The tail boom of a mapping drone is a 1.4 mm ASA shell in two halves, which meet on a level seam along each side; we need 200 pieces a year, two per aircraft, that join the halves from inside. Measured from the nose, there is room between a frame at 404 mm and a bracket at 601 mm. The shell's outside half-width at the seam is 37 mm at 400, 29 at 450, 21 at 520 and 18 at 590, its upper half is taller than its lower (36 against 22 mm at 450), and at the seam the structure inside reaches 12.5 mm from the mid-plane and the tail motor's leads 16 mm. From 436 to 476 mm the rear leg's block stands in the lower half, its top 6 mm below the seam. The tail rotor lifts with up to 36 N and twists the boom with up to 3.1 N m, which together would put 2.3 N of shear on each millimetre of seam at the narrow end if the shell carried them alone.

The seam needs a backing that both halves can be glued to, on a curve that changes all along the boom. Printing follows that curve without a tool, and ASA matches the shell.

The strip is 10 mm high, so each half gets a lap of nearly 5 mm. At 2.3 N/mm the glue sees about 0.47 MPa. At every height the outer face follows the narrower of the two halves. That makes the strip symmetrical about the seam, so the same piece turned over fits the other side.

The inner face is straight from edge to edge. The strip is 1.2 mm thick at its edges and thicker behind the seam itself, where the joint is. It runs from just behind the frame to 600 mm, 1 mm short of the bracket.

The model, in CadQuery:

```python
"""Seam strip. Laps the boom's seam; the same either way up, so it fits both sides."""

import math
import cadquery as cq

UPPER, LOWER = 1, -1
BOND = 0.15
STRIP_BOND = 0.08
BODY_LENGTH = 664
SHELL_WALL = 1.4
DRAFT = 1.5
HULL = (  # y, half width, height, depth, fullness
    (0, 0, 0, 0, 2.1), (10, 13, 13, 16, 2.1), (40, 28, 29, 30, 2.2), (90, 43, 50, 44, 2.35), (150, 54, 68, 54, 2.45),
    (210, 58, 73, 53, 2.45), (270, 56, 68, 46, 2.5), (330, 49, 55, 38, 2.5), (365, 43, 46, 33, 2.45), (400, 37, 41, 28, 2.4),
    (450, 29, 36, 22, 2.3), (520, 21, 29, 19, 2.2), (590, 18, 22, 18, 2.1), (BODY_LENGTH, 17.3, 17.3, 17.3, 2))
LAP = 1.2
SEAM_STRIP = (600, 10)  # to y, height
PLATE = 2
REAR_FRAME_Y = 403


def faired(rows, s, stretch=float):
    """The row at s, on curves that pass through the given rows and never overshoot them."""
    keys = [stretch(r[0]) for r in rows]
    k = min(max(sum(key <= stretch(s) for key in keys) - 1, 0), len(rows) - 2)
    h = keys[k + 1] - keys[k]
    t, out = (stretch(s) - keys[k]) / h, []
    for c in range(1, len(rows[0])):
        before, rate, after = [(rows[i + 1][c] - rows[i][c]) / (keys[i + 1] - keys[i]) for i in (max(k - 1, 0), k, min(k + 1, len(rows) - 2))]
        p, q = [2 * a * rate / (a + rate) if a * rate > 0 else 0 for a in (before, after)]
        if 0 <= t <= 1:
            out.append((1 + 2 * t) * (1 - t) ** 2 * rows[k][c] + t * (1 - t) ** 2 * h * p + t * t * (3 - 2 * t) * rows[k + 1][c] + t * t * (t - 1) * h * q)
        else:
            out.append(rows[k][c] + rate * h * t)
    return out


def steps(first, last, count):
    return [first + (last - first) * k / count for k in range(count + 1)]


def solve(f, low, high):
    """Where the rising function f passes zero."""
    for _ in range(16):
        low, high = ((low + high) / 2, high) if f((low + high) / 2) < 0 else (low, (low + high) / 2)
    return low


def rounded(angle, fullness):
    """A point of the unit section: fullness 2 is a circle, more is squarer."""
    c, s = math.cos(angle), math.sin(angle)
    r = (abs(c) ** fullness + abs(s) ** fullness) ** (-1 / fullness)
    return r * c, r * s


def hull_skin(y, angle):
    """The body's outer face at y, in the direction angle from +x."""
    half, height, depth, fullness = faired(HULL, y, math.sqrt)
    c, s = rounded(angle, fullness)
    z = s * (height if s > 0 else depth)
    lean = math.tan(math.radians(DRAFT)) * abs(z)
    return cq.Vector(c * (half - lean), y + lean * max(0, 1 - y / HULL[2][0]) ** 2, z)


def hull_normal(y, angle, d=0.001):
    return (hull_skin(y * (1 + d), angle) - hull_skin(y * (1 - d), angle)).cross(hull_skin(y, angle + d) - hull_skin(y, angle - d)).normalized()


def hull_clearance(x, y, z):
    """How far a point lies outside the body."""
    half, height, depth, _ = faired(HULL, y, math.sqrt)
    angle = math.atan2(z / (height if z > 0 else depth), x / half)
    return (cq.Vector(x, y, z) - hull_skin(y, angle)).dot(hull_normal(y, angle))


def hull_width(y, z, offset=0.0):
    return solve(lambda x: hull_clearance(x, y, z) - offset, 0, 60)


def seam_lap(start, end, section):
    """A strip inside the left seam; section gives its points (x, z) at y."""
    return cq.Solid.makeLoft([cq.Wire.makePolygon([cq.Vector(x, y, z) for x, z in section(y)], close=True) for y in steps(start, end, 18)])


end, high = SEAM_STRIP


def section(y):
    face = [(min(hull_width(y, side * z, -SHELL_WALL - STRIP_BOND) for side in (UPPER, LOWER)), z) for z in steps(-high / 2, high / 2, 4)]
    return face + [(x - LAP, z) for x, z in (face[-1], face[0])]


strip = seam_lap(REAR_FRAME_Y + PLATE / 2 + BOND, end, section)

result = cq.Workplane(obj=strip)
```
